We need the left lower side panel for a mobile robot's body, where shoved trolleys strike. Positions count from mid length and from the floor.

- Top: the underside of a 3 mm steel deck, at 229 mm. The panel stands flush with the deck's edge.
- Ends: curved steel end panels begin at ±416 mm, from 57 mm up. Below them, foam bumpers butt against this panel's ends and cover its lower corners.
- Wheels: axles at ±298 mm, 76 mm up. Behind the panel each has a bearing plate, 128 wide and 78 high about the axle. A fitter must unscrew it and draw it out sideways with the panel in place.
- Two steel stiffeners meet its back at ±190 mm.
- The lower edge lies 25 to 45 mm above the floor.
- White finish like the rest of the body. 100 a year.

Deck, ends and stiffeners are steel, so 2 mm S235 sheet can be welded to all of them and makes one stiff shell. It also takes a knock better than aluminium of that thickness. The panel is a flat laser-cut blank, 832 mm long, from 35 mm above the floor up to the deck at 229 mm.

The bearing plates decide the wheel arches. A plate's corner lies √(64² + 39²) = 75 mm from the axle, so an arch of 78 mm radius lets it out with 3 mm to spare. Below the axle the arch runs straight down and stays open, 156 mm wide. Its top, at 154 mm, leaves 75 mm of sheet under the deck to carry the panel past the wheel.

The arches' lower tips are rounded by 8 mm, as they are corners at ankle height. Nothing is screwed to this side, so it has no holes.

CAD program (build123d, mm):

```python
"""Skirt side. It lies flat: x counts from mid length, and y is the height above the floor."""

from build123d import *

SKIRT_Z = 35
LOW_DECK_Z = 232
BAND_T = 2
LOW_DECK_T = 3
SKIRT_SEAM_X = 416
DOORWAY = (366, 184)
DOOR_R = 5
DOOR_SCREWS = [(x, z) for x in (-205, 205) for z in (60, 180)]
ARCH_D, ARCH_TIP_R = 156, 8
CLINCH = {4: (5.4, 7.9, 2)}  # by thread: hole, body, height
WHEEL_D = 152
WHEEL_X = 298
AXLE_Z = WHEEL_D / 2
doorway = False

with BuildPart() as side:
    with BuildSketch() as outline:
        with Locations((0, SKIRT_Z)):
            Rectangle(2 * SKIRT_SEAM_X, LOW_DECK_Z - LOW_DECK_T - SKIRT_Z, align=(Align.CENTER, Align.MIN))
        with Locations((-WHEEL_X, 0), (WHEEL_X, 0)):
            SlotCenterToCenter(2 * AXLE_Z, ARCH_D, rotation=90, mode=Mode.SUBTRACT)
        fillet(outline.vertices().group_by(Axis.Y)[0].sort_by(Axis.X)[1:-1], ARCH_TIP_R)
        if doorway:
            RectangleRounded(DOORWAY[0], 2 * DOORWAY[1], DOOR_R, mode=Mode.SUBTRACT)
            with Locations(*DOOR_SCREWS):
                Circle(CLINCH[4][0] / 2, mode=Mode.SUBTRACT)
    extrude(amount=BAND_T)

result = side.part
```
